- Seals the joint between a flat drive plate and the case over a chain, against rain and spray.
- Datum: the brush shaft's axis on the plate; u runs toward the motor, w across.
- Plate edge: a half circle of 27.3 mm radius round the datum, then straight sides at w = ±27.3 to u = 138.3, with corner radii of 8.3 mm.
- Case: a ledge about 2.7 mm wide runs round just inside that edge. One screw pulls the case to a hard stop, where ledge and plate are 2.2 mm apart.
- Screw heads 7 mm across stand on the plate at u = 93.1 and 131.6, w = ±20.
- The motor's rear screw, at w = 0, has a washer 9 mm across. It slides back as the chain is tightened, to u = 131.1 at most.
- The case comes off for chain service.
- 300 a year.

One screw has to close the whole rim, so the seal must be soft. A closed-cell foam strip does that with little force. I take it 3 mm thick: the 2.2 mm gap squeezes it by 0.8 mm, or 27%. The hard stop sets that squeeze, not the fitter's hand.

The ring follows the plate's edge and is 2.5 mm wide, so the ledge presses on its whole width. Much wider, it would run under the screw heads near the motor corners, which it now passes by 0.4 mm, and into the washer of the motor's rear screw, which it passes by only 0.2 mm when the motor is right back.

A ring this narrow is hard to place loose. The foam is self-adhesive and sticks to the plate, so it stays there when the case comes off. It is laser cut in one piece, without a joint where water could creep in, and needs no cutting die.

CAD program (OpenSCAD, mm):

```openscad
// Case gasket.

$fn = 96;

CASE_H = 58;
CASE_REAR = 140;
CASE_R = 10;
CASE_WALL = 4.2;
CASE_RIM = 1.5;
CASE_GASKET = 3;

PLATE_INSET = CASE_RIM + 0.2;

eps = 0.01;

// x is u and y is w; z points from the case to the plate, whose face is z = 0.
module case_outline(inset = 0) {
    half = CASE_H / 2 - inset;
    rear = CASE_REAR - inset;
    r = CASE_R - inset;
    hull() {
        circle(half);
        for (y = [-1, 1])
            translate([rear - r, y * (half - r)])
                circle(r);
    }
}

translate([0, 0, -CASE_GASKET])
    difference() {
        linear_extrude(CASE_GASKET)
            case_outline(PLATE_INSET);
        translate([0, 0, -eps])
            linear_extrude(CASE_GASKET + 2 * eps)
                case_outline(CASE_WALL);
    }
```
